- Winds up the pull strap of a rowing machine, drives a belt wheel and is turned back by a spiral spring. One per machine, 20,000 a year.
- Datum: the strap's middle plane, on the axle's centre line.
- Strap: webbing 22 x 1.5 mm, about 2.1 m of it wound up, with a sewn end to anchor. Pull 400 N, stroke 1,600 mm, and two turns stay on.
- Right: a belt wheel's flat web closes this side 12 mm from the datum. A spigot on it, 63.6 mm across and 2 mm thick, reaches 2.5 mm into the barrel; it has a gap 11 mm wide every 45°, counted from the strap's slot, for ribs and the strap's sewn end. The wheel has its own bearing and must turn with the drum.
- Left: a 6000 bearing (26 mm outside, 8 wide) lies from 27 to 35 mm.
- Spring: strip 18 x 0.5 mm, from 18 to 36 mm on the left. Its inner turn is 42 to 43 mm across when free and ends in a 4 mm hook. It goes on last, pushed along the axle.
- The spring's fixed lid has a 46 mm bore, and its face stands 16.5 mm left of the datum.

Barrel, side flange, spring arbor and bearing seat all share one axis, so a single moulding in PA6-GF30 replaces an assembly. Glass-filled nylon has the stiffness for the strap's squeeze.

On a 70 mm barrel the strap makes eight turns, 94 mm across. A full stroke uses six. The 108 mm flange stands 7 mm above the full coil and stops 1.5 mm short of the spring's lid. The strap's end passes through a slot in the barrel and is caught behind it by its sewn thickness.

Torque peaks at 400 N × 46 mm = 18.4 N·m. Four tapping screws at a radius of 25 mm hand it to the belt wheel, 184 N each, in bosses ribbed to the barrel.

The arbor is 44 mm across, so the spring's inner turn grips it. A cone at its end starts at 41.4 mm and opens that turn as it is pushed on, and a 3 mm slot takes the hook. The bearing's seat is moulded 0.08 mm under size for a press fit. Walls stay near 3 mm, with draft each way from the flange. Only the hub is thicker, 4.5 to 4.9 mm between the web and the bearing's shoulder, and it sets the cooling time.

CAD program (CadQuery, mm):

```python
"""Drum. Strap barrel and flange, with the arbor in which the spiral spring hooks."""

from math import radians, tan
import cadquery as cq

DRAFT = 1
BEARING_6000 = (10, 26, 8)
AXLE_SHOULDER = 27
BARREL_D, DRUM_FLANGE_D, DRUM_HALF, ARBOR_D, DRUM_WALL = 70, 108, 12, 44, 3
DRUM_SCREW_R, DRUM_SCREWS = 25, 4
STRAP_T = 1.5
ARBOR_LEAD = (1, 3)  # the cone that opens the eye: depth and length


def turned(profile):
    """A round part about z from corners (r, z)."""
    return cq.Workplane("XZ").polyline(profile).close().revolve(360, (0, 0, 0), (0, 1, 0))


def cone(d, z0, z1, draft=DRAFT):
    """A drafted pin or boss, d across at z0 and narrower toward z1."""
    return turned([(0, z0), (d / 2, z0), (d / 2 - abs(z1 - z0) * tan(radians(draft)), z1), (0, z1)])


BEARING_SEAT = 25.92
BEARING_END = AXLE_SHOULDER + BEARING_6000[2]
HOOK_SLOT = 3


def bearing_hub(root):
    """A moulded hub from the web at z = root out to the bearing seat."""
    r = BEARING_SEAT / 2
    return turned([(r - 2.2, root), (r + 2.7, root), (r + 2.4, -BEARING_END), (r + 0.4, -BEARING_END),
                   (r, 0.4 - BEARING_END), (r, -AXLE_SHOULDER), (r - 2, -AXLE_SHOULDER)])


r, web, a = BARREL_D / 2, -DRUM_HALF - DRUM_WALL, ARBOR_D / 2
drum = turned([(BEARING_SEAT / 2 - 2.2, web), (a - 2.8, web), (a - 2.5, -BEARING_END), (a - 0.3 - ARBOR_LEAD[0], -BEARING_END), (a - 0.25, ARBOR_LEAD[1] - BEARING_END),
               (a, web), (DRUM_FLANGE_D / 2, web), (DRUM_FLANGE_D / 2, -DRUM_HALF - 0.5),
               (r, -DRUM_HALF), (r - 0.3, DRUM_HALF), (r - DRUM_WALL, DRUM_HALF), (r - DRUM_WALL - 0.3, -DRUM_HALF), (BEARING_SEAT / 2 - 2.2, -DRUM_HALF)])
drum = drum.union(bearing_hub(web))

# screw bosses, each ribbed to the barrel
screws = cq.Workplane("XY").polarArray(DRUM_SCREW_R, 45, 360, DRUM_SCREWS)
rib = (
    cq.Workplane("XY", origin=(5.7, 0, -DRUM_HALF))
    .placeSketch(cq.Sketch().rect(5.4, 2.4).vertices().fillet(0.5))
    .extrude(2 * DRUM_HALF - 1, taper=0.5)
)
boss = cone(9.2, -DRUM_HALF, DRUM_HALF).union(rib)
pilot = cone(3.5, DRUM_HALF, -7, 0.5)
recess = cone(5, web, -9.5)
drum = (
    drum.union(screws.eachpoint(lambda loc: boss.val().moved(loc)))
    .cut(screws.eachpoint(lambda loc: pilot.val().moved(loc)))
    .cut(screws.eachpoint(lambda loc: recess.val().moved(loc)))
)

# the strap's sewn end lies behind this slot
strap_slot = (
    cq.Workplane("XY", origin=(-r, 0, -DRUM_HALF + 0.5))
    .rect(10, STRAP_T + 0.7)
    .extrude(2 * DRUM_HALF, taper=-0.5)
)
hook_slot = (
    cq.Workplane(cq.Plane(origin=(a, HOOK_SLOT / 2 + 0.4, web), xDir=(1, 0, 0), normal=(0, 0, -1)))
    .rect(8, HOOK_SLOT)
    .extrude(BEARING_END + web, taper=-0.5)
)
drum = drum.cut(strap_slot).cut(hook_slot)

result = drum
```
